A gearbox housing is bored straight through for its worm shaft, but the shaft comes out on one side only. This part fills the other end of the bore.
- Distances from the middle of the worm: the 18 mm bore widens to 21 mm at 31.5, and the housing's wall ends at about 32.5.
- The shaft's end, 11.95 mm in diameter with a chamfer 1 mm long, reaches 30.5 and has to be supported here. Side load up to about 3.3 kN at rest, a third of that while turning slowly.
- No thrust arrives: a bearing inside takes it and needs the space up to 22.85.
- Grease stays in; rain and hose water stay out.
- The housing is black, and the part shows.
- 4,000 a year.

One piece can both carry the shaft and shut the hole if the bearing is blind. With no way through, there is no shaft seal to wear out.

I turn it from C360 brass, which runs well against a ground shaft under grease. The 12 mm bore is 8 mm deep, and the shaft's full diameter bears on 6 mm of it, so 3.3 kN gives about 45 MPa, and only at rest. Its floor lies at 31.2, 0.7 mm beyond the shaft's end, so the shaft never rubs on it. The floor is 1.8 mm thick.

The outside is 18.03 mm and presses into the bore, which holds and seals it. A 20 mm flange, 1.5 mm thick, stops at the step and ends at 33, about 0.5 mm proud of the wall. The inner end then stands 0.3 mm clear of the thrust bearing's space. The visible face is painted black.

The model, in FreeCAD:

```python
"""Bore cap. A blind bush: it carries the shaft's far end and shuts the bore."""

import FreeCAD as App
import Part
from FreeCAD import Vector

WORM_L = 34
THRUST_T = 5.75
END_PLAY = 0.1
THRUST_X = WORM_L / 2 + THRUST_T + END_PLAY
INPUT_D = 12
INPUT_X0 = -30.5
SLEEVE_D, SLEEVE_X0, SLEEVE_X1, PRESS = 18, THRUST_X + 0.3, 31.5, 0.03  # the cap is pressed in up to its flange
CAP_D = 20
CAP_T = 1.5


def turned(*points):
    """The solid of an (r, z) outline about z."""
    outline = [Vector(r, 0, z) for r, z in points]
    face = Part.Face(Part.makePolygon(outline + outline[:1]))
    return face.revolve(Vector(0, 0, 0), Vector(0, 0, 1), 360)


def sleeve_outline(flange):
    """The outside of the bore cap; z counts outward from the middle of the worm."""
    r = (SLEEVE_D + PRESS) / 2
    return [(r - 0.3, SLEEVE_X0), (r, SLEEVE_X0 + 1), (r, SLEEVE_X1), (CAP_D / 2, SLEEVE_X1), (CAP_D / 2, SLEEVE_X1 + flange)]


SLEEVE_MOUTH = [(INPUT_D / 2, SLEEVE_X0 + 0.3), (INPUT_D / 2 + 0.3, SLEEVE_X0)]
CAP_FLOOR = -INPUT_X0 + 0.7

result = turned(*sleeve_outline(CAP_T), (0, SLEEVE_X1 + CAP_T), (0, CAP_FLOOR), (INPUT_D / 2, CAP_FLOOR), *SLEEVE_MOUTH)
Part.show(result)
```
